- Closes the front of a sealed hollow-shaft robot reducer and locates the input shaft's front bearing and seal.
- Heights run forward from the reducer's rear face.
- Gear ring (circular spline) behind: face at 33.5 mm; 70 mm pilot down to a shoulder at 31 mm; four M3 threads on a 62 mm circle at 0°, 90°, 180° and 270°, and four 6 mm counterbores midway between them; a 54 × 1 mm O-ring seals the face.
- Robot in front: face at 39.5 mm, pilot 50 h7 up to 46.5 mm, 16 M3 bolts on the 62 mm circle, the first at 11.25°, through the cover and the gear ring into threads behind.
- Bearing 42 × 7 mm from 33.5 mm, pushed forward with up to 410 N. Seal 30 × 40 × 5 mm from 41.2 mm.
- A flexing gear, 51.5 mm over its teeth, ends at 33 mm and must run free.
- Dust and oil mist; 5,000 a year.

The cover has to put the bearing true to the gear ring. Its 70 mm bore and 42 mm bearing seat therefore both open to the rear and are turned in one chucking. It is forged in C45, normalised, turned, drilled and oiled; 5,000 a year pays for the die.

A skirt 1 mm thick fits over the pilot. It ends at 31.1 mm, 0.1 mm off the shoulder, so the cover seats on the gear ring's face alone.

Between bearing and seal stands a web of 0.7 mm. At 410 N its shear is 410 / (π × 40 × 0.7) = 4.7 MPa.

The O-ring groove is 0.78 mm deep, which squeezes the cord by 22%, and its 56 mm outer wall backs the ring against pressure from inside. A 52 mm recess, 0.8 mm deep, leaves 1.3 mm in front of the flexing gear. Four counterbores sink low screw heads below the robot's mounting face.

The boss has an undercut at its foot, 0.5 mm deep and 1.5 mm wide. On a 2 mm fillet a robot bore with a sharp edge would ride and stop up to 2 mm short of the mounting face; past the undercut it seats flat. The undercut's corners have a radius of 0.4 mm, which stays inside the 50 mm pilot. It leaves a wall of 3.5 mm around the bearing seat, where 410 N makes 410 / (π × (24.5² − 21²)) = 0.8 MPa.

The model, in OpenSCAD:

```openscad
// Front cover.

$fn = 96;

SHOULDER_Z = 31;
COVER_Z = 33.5; // circular spline | front cover
FLANGE_Z = 39.5;
BOSS_Z = 46.5;
FLANGE_D = 72;
BOSS_D = 50; // pilot h7
EDGE = 0.4;
SMALL_EDGE = 0.2;
LEAD_IN = 0.3;
BOSS_EDGE = 1;
BOSS_UNDERCUT_D = 49;
BOSS_UNDERCUT_Z = FLANGE_Z + 1.5; // lets a robot bore with a sharp edge reach the mounting face
UNDERCUT_FILLET = 0.4; // less than the undercut's depth, so that it stays inside the pilot
FRONT_PCD = 62;
FRONT_BOLTS = 16;
BOLT_HOLE_D = 3.5;
BOLT_SINK_D = 3.9;
FRONT_BOLT_ANGLE = 180 / FRONT_BOLTS;
SCREWS = 4;
SCREW_HOLE_D = 3.4;
COUNTERBORE_D = 6;
COUNTERBORE_DEPTH = 2.1;
COUNTERBORE_SINK_D = 6.3;
SPLINE_PILOT_D = 70;
SKIRT_GAP = 0.1; // the front cover seats on the spline's face, not on its shoulder
SEAL_WIDTH = 5;
SHAFT_SEAL_D = 40;
SEAL_SUNK = 0.3;
SEAT_LEAD = 0.8;
FRONT_SEAL_Z = BOSS_Z - SEAL_SUNK - SEAL_WIDTH;
SPLINE_ORING_D = 54;
SPLINE_CORD = 1;
SPLINE_GROOVE_WIDTH = 1.3;
SPLINE_GROOVE_DEPTH = 0.78;
SPLINE_GROOVE_D = SPLINE_ORING_D + 2 * SPLINE_CORD - SPLINE_GROOVE_WIDTH; // its middle; the ring bears inboard of the spline's counterbores
BEARING_D = 42;
BEARING_WIDTH = 7;
FRONT_BEARING_Z = COVER_Z;
WEB_BORE_D = 38.5;
FLEX_RELIEF_D = 52;
FLEX_RELIEF_Z = COVER_Z + 0.8;

eps = 0.01;

// The face that a round piece is revolved from; corners are [diameter, height].
module half_section(corners) {
    polygon([for (c = corners) [c[0] / 2, c[1]]]);
}

// Corners along an arc of radius r about [diameter, height].
function arc(d, z, r, from, to, steps = 6) =
    [for (i = [0:steps])
        let (a = from + (to - from) * i / steps)
        [d + 2 * r * cos(a), z + r * sin(a)]];

// Places on a bolt circle in the face at z.
module circle_of(pcd, count, angle, z) {
    for (k = [0:count - 1])
        rotate([0, 0, angle + k * 360 / count])
            translate([pcd / 2, 0, z])
                children();
}

// A bolt's through hole, chamfered at its mouth.
module bolt_hole(length) {
    sink = (BOLT_SINK_D - BOLT_HOLE_D) / 2;
    rotate_extrude()
        half_section([
            [0, eps], [BOLT_SINK_D, eps], [BOLT_SINK_D, 0],
            [BOLT_HOLE_D, -sink], [BOLT_HOLE_D, -length - eps], [0, -length - eps]
        ]);
}

// A counterbored hole for a factory screw.
module screw_hole(length) {
    sink = (COUNTERBORE_SINK_D - COUNTERBORE_D) / 2;
    rotate_extrude()
        half_section([
            [0, eps], [COUNTERBORE_SINK_D, eps], [COUNTERBORE_SINK_D, 0],
            [COUNTERBORE_D, -sink], [COUNTERBORE_D, -COUNTERBORE_DEPTH],
            [SCREW_HOLE_D, -COUNTERBORE_DEPTH], [SCREW_HOLE_D, -length - eps], [0, -length - eps]
        ]);
}

skirt_z = SHOULDER_Z + SKIRT_GAP;
seat_z = FRONT_BEARING_Z + BEARING_WIDTH;

module cover_section() {
    groove_in = SPLINE_GROOVE_D - SPLINE_GROOVE_WIDTH;
    groove_out = SPLINE_GROOVE_D + SPLINE_GROOVE_WIDTH;
    groove_z = COVER_Z + SPLINE_GROOVE_DEPTH;
    fillet_d = BOSS_UNDERCUT_D + 2 * UNDERCUT_FILLET;

    half_section(concat(
        // bearing seat and flex relief
        [
            [WEB_BORE_D, seat_z], [BEARING_D, seat_z],
            [BEARING_D, FLEX_RELIEF_Z + LEAD_IN], [BEARING_D + 2 * LEAD_IN, FLEX_RELIEF_Z],
            [FLEX_RELIEF_D, FLEX_RELIEF_Z], [FLEX_RELIEF_D, COVER_Z]
        ],
        // O-ring groove
        [[groove_in, COVER_Z], [groove_in, groove_z], [groove_out, groove_z], [groove_out, COVER_Z]],
        // skirt and flange
        [
            [SPLINE_PILOT_D, COVER_Z],
            [SPLINE_PILOT_D, skirt_z + LEAD_IN], [SPLINE_PILOT_D + 2 * LEAD_IN, skirt_z],
            [FLANGE_D - 2 * SMALL_EDGE, skirt_z], [FLANGE_D, skirt_z + SMALL_EDGE],
            [FLANGE_D, FLANGE_Z - EDGE], [FLANGE_D - 2 * EDGE, FLANGE_Z]
        ],
        // undercut
        arc(fillet_d, FLANGE_Z + UNDERCUT_FILLET, UNDERCUT_FILLET, 270, 180),
        arc(fillet_d, BOSS_UNDERCUT_Z - UNDERCUT_FILLET, UNDERCUT_FILLET, 180, 90),
        // boss
        [
            [BOSS_D, BOSS_UNDERCUT_Z],
            [BOSS_D, BOSS_Z - BOSS_EDGE], [BOSS_D - 2 * BOSS_EDGE, BOSS_Z]
        ],
        // seal seat with its lead-in
        [
            [SHAFT_SEAL_D + 2 * LEAD_IN, BOSS_Z], [SHAFT_SEAL_D, BOSS_Z - SEAT_LEAD],
            [SHAFT_SEAL_D, FRONT_SEAL_Z], [WEB_BORE_D, FRONT_SEAL_Z]
        ]
    ));
}

module cover() {
    difference() {
        rotate_extrude($fn = 180) cover_section();
        circle_of(FRONT_PCD, FRONT_BOLTS, FRONT_BOLT_ANGLE, FLANGE_Z)
            bolt_hole(FLANGE_Z - COVER_Z);
        circle_of(FRONT_PCD, SCREWS, 0, FLANGE_Z)
            screw_hole(FLANGE_Z - COVER_Z);
    }
}

cover();
```
